Two of a racing quadcopter's four rotors turn anticlockwise, seen from above, and need this propeller: 6,000 a year, plus spares. It is the 65 mm class, and the next rotor's axis is 74.4 mm away. Measured from its flat seat, a 6 mm circle, a 1.5 mm steel shaft rises 6.9 mm, with a collar that tapers from 2 mm to 1.5 mm in the first 0.4 mm. A groove in the seat, from 1.4 to 2.6 mm radius and 0.6 mm deep, leaves room for a small projection. Pilots push it on and pull it off by hand, yet it must hold 1.1 N of thrust and 10.7 mN m at 33,000 rpm. Fast forward flight matters more than hovering, and it strikes gates and grass.

Striking gates calls for a blade that bends before it snaps, and one cheap enough to throw away: moulded PA6, gated under the hub, where the seat's groove clears the mark.

The two blades fall from 35 degrees at the root to 26 at the tip. That is steep, for forward speed, and it costs efficiency in hover. The chord is widest, about 8 mm, between 13 and 19 mm radius. Square to its surface, the blade's thickness goes from 0.83 mm at the root to 0.64 at the tip, with a tail of about 0.2 mm, so that the mould still fills. The program's 1.0, 0.7 and 0.25 mm are measured along the axis.

The hub is 5.8 mm across and 6.6 mm high. Its 1.7 mm bore carries three pointed ribs that reach in to a 1.41 mm circle. They crush on the 1.5 mm shaft, so the grip depends less on the exact bore than a plain press fit would. A 45 degree mouth clears the shaft's collar and guides the hub on.

CAD program (CadQuery, mm):

```python
"""Propeller CCW."""

import math
import cadquery as cq

HUB_D, HUB_H, HUB_EDGE = 5.8, 6.6, 1.3
PROP_BORE, PROP_GRIP, PROP_RIB_W, PROP_LEAD = 1.7, 1.41, 0.06, 0.6  # three pointed crush ribs grip the 1.5 mm shaft, and a thumb seats it
BLADE_CAMBER, BLADE_LAND = 0.015, 0.25
BLADE = [(1.5, 1.9, 35, 3.7, 1.0), (7, 2.9, 33, 4.0, 0.95), (13, 3.45, 31, 4.3, 0.85), (19, 3.5, 29, 4.6, 0.8), (26, 3.1, 27, 4.9, 0.75), (32.5, 2.25, 26, 5.2, 0.7)]
BLADE_FILL = [(1, 0), (0.92, 0.55), (0.75, 0.85), (0.4, 1), (-0.2, 0.9), (-0.7, 0.62), (-0.9, 0.35), (-1, 0)]


def camber_line(station, y):
    """The height of the blade's middle surface."""
    _, _, angle, middle, _ = station
    return middle + math.tan(math.radians(angle)) * y - BLADE_CAMBER * y * y


def blade_section(station):
    radius, half, _, _, thick = station
    upper, lower = (
        [
            cq.Vector(radius, half * f, camber_line(station, half * f) + side * (BLADE_LAND + (thick - BLADE_LAND) * share) / 2)
            for f, share in BLADE_FILL
        ]
        for side in (1, -1)
    )
    steps = [1 - f for f, _ in BLADE_FILL]
    return cq.Wire.assembleEdges([
        cq.Edge.makeSpline(upper, parameters=steps),
        cq.Edge.makeLine(upper[-1], lower[-1]),
        cq.Edge.makeSpline(lower, parameters=steps),
        cq.Edge.makeLine(lower[0], upper[0]),
    ])


def hub_bore():
    ribs = (
        cq.Workplane("XY")
        .polarArray(PROP_GRIP - PROP_RIB_W / 2, 0, 360, 3)
        .polygon(4, PROP_GRIP)
        .extrude(HUB_H)
    )
    grip = cq.Workplane("XY").circle(PROP_GRIP / 2).extrude(HUB_H)
    return cq.Workplane("XY").circle(PROP_BORE / 2).extrude(HUB_H).cut(ribs).union(grip)


def make_propeller_ccw():
    blade = cq.Workplane(obj=cq.Solid.makeLoft([blade_section(station) for station in BLADE]))
    lead = cq.Workplane(obj=cq.Solid.makeCone(PROP_GRIP / 2 + PROP_LEAD, 0, PROP_GRIP / 2 + PROP_LEAD))
    return (
        cq.Workplane("XY")
        .circle(HUB_D / 2)
        .extrude(HUB_H)
        .faces(">Z")
        .edges()
        .fillet(HUB_EDGE)
        .union(blade)
        .union(blade.rotate((0, 0, 0), (0, 0, 1), 180))
        .cut(hub_bore())
        .cut(lead)
    )


result = make_propeller_ccw()
```
